A drawing robot steers by counting the turns of its two wheels, so its tyres must grip paper and table without creeping and roll on a well-defined line. The tyre goes on a plastic hub 20 mm across and 10 mm wide, with a central groove 5 mm wide and 17.6 mm across at its floor, and must measure 32 mm over the tread when fitted and at most 12 mm in width. It carries about 1 N while drawing and up to 50 N when a child leans on the toy, and it has to stay on without glue. With two on each robot, 40,000 are needed a year.

Grip at a load of only 1 N calls for a soft, lively material, and natural rubber gives that on paper. The tyre is compression moulded, with the mould's parting at the shoulder, so no flash lies on the tread to upset the rolling diameter.

It holds by its own stretch. The bore is 19.2 mm for a 20 mm hub, which stretches it by 0.8 / 19.2 = 4%. The stretch also swells the tread. With the rubber's volume and width unchanged, a tyre moulded at 32 mm would measure √(32² + 20² − 19.2²) = 32.5 mm on the hub, 0.5 mm too much. The tread is therefore moulded at √(32² − 20² + 19.2²) = 31.5 mm, and the program draws the whole tyre as moulded. A bead 5 mm wide inside fills the hub's groove and stops the tyre walking off when the robot spins on the spot.

The shoulders are rounded with a 4 mm radius. Of the 12 mm width only the middle 4 mm is flat and touches the paper at light load. The narrow contact fixes the distance between the two wheels, from which the robot works out its turns, and scrubs less in a spin than a full-width tread.

The part in build123d (millimetres):

```python
"""Tyre, drawn as moulded, before it is stretched on the hub."""

from build123d import *

WHEEL_D = 32  # over the tread, on the hub
TYRE_WIDTH = 12
TYRE_EDGE = 4
HUB_D = 20
GROOVE_D = 17.6
GROOVE_WIDTH = 5
TYRE_STRETCH = 0.8  # the bore is moulded so much under the hub

bore = HUB_D - TYRE_STRETCH
tread = (WHEEL_D**2 - HUB_D**2 + bore**2) ** 0.5  # the stretch swells it to WHEEL_D, as the rubber keeps its volume
with BuildPart() as tyre:
    with BuildSketch(Plane.XZ) as section:
        with Locations((bore / 2, 0)):
            Rectangle((tread - bore) / 2, TYRE_WIDTH, align=(Align.MIN, Align.CENTER))
        fillet(section.vertices().group_by(Axis.X)[-1], TYRE_EDGE)
        fillet(section.vertices().group_by(Axis.X)[0], 0.8)
        with Locations(((GROOVE_D - TYRE_STRETCH) / 2, 0)):
            Rectangle(2, GROOVE_WIDTH, align=(Align.MIN, Align.CENTER))
    revolve(axis=Axis.Z)

result = tyre.part
```
